A rotor hood on our dispenser slides 100 mm on two 5 mm steel rods, 43 mm apart and 134 mm long between two walls. The slider guides the hood, stops against both walls, and works a safety switch.

Datum: midway between the rods, at their height.

- The hood, 65 mm wide inside, lies on the slider 4.5 mm up, with screw holes 10 mm either side. Its front reaches 134 mm ahead of them and may sag 1.5 mm. Its right side wall, 1 mm thick, ends 6 mm behind the holes. Its grip is 27 mm to either side, pulled with 10 N.
- A partition runs 42.5 mm to the right. Two sprung 2.5 mm balls stand out of it by 1.3 mm, and their sleeves by 0.5 mm, at rod height, 29 and 129 mm behind the front wall. They hold the hood out and in.
- The switch stands 8 mm out of the partition, up to 23 mm behind the front wall. Its lever, which ends 1.5 mm below rod height, must be pressed only in the last 3 mm of the way out, to 24 mm behind that wall.
- A motor lies 5.3 mm below.

No lubrication. 500 a year.

Rods of 134 mm less 100 mm of travel leave 34 mm for the slider's length. It is milled from acetal, which runs dry on steel.

- The right bore is reamed to 5.1 mm and guides: the hood's front can sag 0.1 / 34 x 134 = 0.4 mm. The left bore is 5.2 mm, to forgive an error in the rods' spacing.
- Pulled at the grip's far end, 48.5 mm from the right rod, it would jam only above a friction of 34 / (2 x 48.5) = 0.35. Acetal on steel has about 0.2.
- A height of 9 mm meets the hood and clears the motor by 0.8 mm.
- A lug reaches to 0.6 mm from the partition. It sits on the rear 10 mm only, so the switch fits in front of it, and its front face presses the lever at the end of travel.
- The lug's ends slope by 1 mm to push the balls in. One 2 mm hole between them serves both balls.

CAD program (OpenSCAD, mm):

```openscad
// Slider.

$fn = 96;
eps = 0.01;

PARTITION_X = -44;
HOOD_X = -86.5;
HOOD_W = 67;
ROD_X = [-21.5, 21.5];
SLIDER_L = 34;
SLIDER_H = 9;
LUG = 10;
SLIDER_SCREWS = [-10, 10];
SLIDER_BORES = [5.2, 5.1];  // the reamed right bore keeps the hood level
LUG_X = PARTITION_X - 0.6 - HOOD_X;
PLUNGER_BALL = 2.5;
DETENT_D = 0.8 * PLUNGER_BALL;

half = HOOD_W / 2 - 2.5;
front = SLIDER_L / 2 - LUG;
rear = SLIDER_L / 2;

module plan() {
    // round the inner corner between body and lug
    offset(r = -3.2) offset(delta = 3.2)
        polygon([
            [-half, -rear],
            [half, -rear],
            [half, front],
            [LUG_X - 1, front],
            [LUG_X, front + 2.5],
            [LUG_X, rear - 2.5],
            [LUG_X - 1, rear],
            [-half, rear]
        ]);
}

module slider() {
    difference() {
        linear_extrude(height = SLIDER_H, center = true) plan();

        // rod bores
        for (i = [0, 1])
            translate([ROD_X[i], 0, 0])
                rotate([90, 0, 0])
                    cylinder(d = SLIDER_BORES[i], h = SLIDER_L + 2 * eps, center = true);

        // screw holes
        for (x = SLIDER_SCREWS)
            translate([x, 0, 0])
                cylinder(d = 3, h = SLIDER_H + 2 * eps, center = true);

        // detent in the end of the lug
        translate([LUG_X - 1, rear - LUG / 2, 0])
            rotate([0, 90, 0])
                cylinder(d = DETENT_D, h = 1 + eps);
    }
}

slider();
```
